Inside a processor cold plate, this piece turns 1 l/min of PG25 into jets, one into each of 106 cavities in the copper it lies on. Datum: plate centre, on the copper.

- Cavities: 0.5 mm wide, every 0.8 mm from x = -28.8 to 28.8, none at 10 < |x| < 18; each runs from |y| = 2 to 19.5.
- Spent liquid comes up at (-36, 0) and (-36, ±17.5), into a chamber from x = -39 to -33.5.
- Pins, 2.5 mm, at (-36, 9) and (33, 0).
- Sealing rings, 8 mm outside, stand on the copper at (±14, ±10.5). Posts 10.6 mm across press down round them.
- A 1.5 mm cord presses from above on a 72 x 45 mm line centred at x = 4.5.
- Room: 86.6 x 49.6 mm, corners R6.3, 0.35 mm high.
- At most 15 kPa lost in the jets.
- Make 4,000 a year.

The nozzle size settles the rest. At 0.3 mm, 106 holes pass 1 l/min at 2.2 m/s, which should cost about 7 kPa, and each hole has 0.1 mm to spare on either side of its cavity. A laser cuts holes about as wide as the sheet is thick, so the sheet is 0.3 mm too. It is stainless steel 316, which PG25 leaves alone, and electropolishing takes the burrs off the nozzles.

The nozzles alternate 3.75 mm to either side of y = ±10.5, so neighbouring jets are staggered. A reamed 2.52 mm hole fits one pin closely. A 3.3 x 2.7 mm slot on the other stops rotation without fighting the pins' spacing. Because the pins are uneven, the plate won't go on turned half round.

Three 5 mm windows let spent liquid up. Four 8.6 mm holes clear the sealing rings and leave a 1 mm rim under each post. The outline, 86 x 49 mm, has 0.3 mm of play all round.

CAD program (CadQuery, mm):

```python
"""Jet plate."""

import cadquery as cq

tie_x, tie_y = 14, 10.5
ties = [(-tie_x, -tie_y), (-tie_x, tie_y), (tie_x, tie_y), (tie_x, -tie_y)]
post_hole = 8.6
slot_pitch = 0.8
slots = 73
land_w = 8
slot_xs = [x for x in ((i - slots // 2) * slot_pitch for i in range(slots)) if abs(abs(x) - tie_x) > land_w / 2]
outlet_x, window_y, window_d = -36, 17.5, 5
dowel, vent = (outlet_x, 9), (33, 0)  # the two pins; the second is a tube that lets air trapped above the plate down through it
jet_plate = (86, 49, 6)
jet_t = 0.3
nozzle_d, stagger, vent_hole, dowel_slot = 0.3, 3.75, 2.52, (3.3, 2.7)
jets = [(x, side * tie_y + stagger * (-1) ** round(x / slot_pitch)) for side in (-1, 1) for x in slot_xs]
windows = [(outlet_x, y) for y in (-window_y, 0, window_y)]

length, width, corner_r = jet_plate
plate = (
    cq.Workplane("XY")
    .box(length, width, jet_t, centered=(True, True, False))
    .edges("|Z")
    .fillet(corner_r)
)

holes = (
    cq.Workplane("XY")
    .pushPoints(jets)
    .circle(nozzle_d / 2)
    .pushPoints([dowel])
    .slot2D(*dowel_slot)
    .pushPoints([vent])
    .circle(vent_hole / 2)
    .pushPoints(ties)
    .circle(post_hole / 2)
    .pushPoints(windows)  # from the channels to the outlet chamber
    .circle(window_d / 2)
    .extrude(jet_t)
)

result = plate.cut(holes)
```
